A magnetic tablet mount has a hard plastic face that would slip and scratch. Design its soft facing.

Datum: centre line x = 0, z = 0 at the tilt axis's height, mm.

- Face: flat, 65 wide. The top is a half circle of radius 32.5 about z = 31.5. Below z = -42 it splits into two legs, 8 wide and 49 apart, with R14 at the top of the gap. Two hooks stick out at z = -90.8, covered by pads 1 thick. Within this outline the mount is hollow and open to the front, 6 deep: only a rim 1.8 wide, ribs 1.1 wide at x = 0 and at z = 48, 28, 2 and -24, and a ring 12.3 across round each magnet reach the face.
- Four round magnets, 10 diameter, at x = ±23, z = 28 and -24, stand 1.0 above the face.
- A steel plate on the tablet, 64 x 74, centred at z = 2, must lie on facing and magnets together; any gap at the magnets weakens their hold.
- Hand force: 30 N, pressing or pulling.
- It must stay on when the tablet is pulled off many times a day, indoors.
- 1,200 a year.

The magnets set the thickness. A facing thicker than 1.0 mm would hold the plate off them, and a thinner one would leave the plate on bare magnets without grip. The adhesive counts too. So it is 0.8 mm EPDM sheet on 0.2 mm double-sided tape, 1.0 mm together and flush with the magnets.

It is flat, with a single outline and four holes, so a steel-rule die cuts it in one stroke. The outline follows the face 0.5 mm inside its edge, so that a slightly crooked pad does not overhang and get peeled by fingers. Corners at the leg ends are R1.

The tape grips only where the mount reaches the face: 1.3 mm of the rim, the ribs and the rings round the magnets, about 1050 mm² or a sixth of the pad. That is enough, because the pull on the tablet goes through the magnets and not through the pad. Even if all 30 N came on the tape, it would bear only 30 / 1050 = 0.03 N/mm². The pad must be pressed down along the rim and ribs when it is stuck on.

The holes are 10.5 mm, 0.25 mm clear round each magnet, which also places the pad when it is stuck on. The legs are 7 mm wide and end at z = -89.5, 0.3 mm above the hook pads, so the two rubbers do not push each other up.

The model, in FreeCAD:

```python
"""Face pad. Flat on z = 0; y runs up the holder"""

import FreeCAD as App
import Part
from FreeCAD import Vector

HOLDER_TOP = 64
HOOK_PITCH = 57
HOOK_W = 8
HOOK_TOP = -90.8
HOLDER_W = HOOK_PITCH + HOOK_W
ARCH_TOP, ARCH_R = -42, 14  # room for the tablet's charging plug
MAGNET_D = 10
MAGNETS = [(side * 23, z) for z in (28, -24) for side in (1, -1)]
PAD_T, PAD_INSET, PAD_CORNER, PAD_HOLE_D = 1, 0.5, 1, MAGNET_D + 0.5
PAD_LOW = HOOK_TOP + PAD_T + 0.3


def upright_edges(shape, y):
    """The pad's upright edges at height y."""
    return [e for e in shape.Edges
            if abs(e.CenterOfMass.z - PAD_T / 2) < 1e-4 and abs(e.CenterOfMass.y - y) < 1e-4]


# A horseshoe: round top, two legs down to PAD_LOW
half, arch = HOLDER_W / 2 - PAD_INSET, (HOOK_PITCH - HOOK_W) / 2 + PAD_INSET
shoulder = HOLDER_TOP - HOLDER_W / 2
arch_top = ARCH_TOP + PAD_INSET
top = Part.Arc(Vector(half, shoulder, 0), Vector(0, shoulder + half, 0), Vector(-half, shoulder, 0))
legs = Part.makePolygon([
    Vector(-half, shoulder, 0),
    Vector(-half, PAD_LOW, 0),
    Vector(-arch, PAD_LOW, 0),
    Vector(-arch, arch_top, 0),
    Vector(arch, arch_top, 0),
    Vector(arch, PAD_LOW, 0),
    Vector(half, PAD_LOW, 0),
    Vector(half, shoulder, 0),
])
outline = Part.Wire([top.toShape()] + legs.Edges)

pad = Part.Face(outline).extrude(Vector(0, 0, PAD_T))
pad = pad.makeFillet(ARCH_R + PAD_INSET, upright_edges(pad, arch_top))
pad = pad.makeFillet(PAD_CORNER, upright_edges(pad, PAD_LOW))
pad = pad.cut([Part.makeCylinder(PAD_HOLE_D / 2, PAD_T + 2, Vector(x, y, -1)) for x, y in MAGNETS])

result = pad
Part.show(result)
```
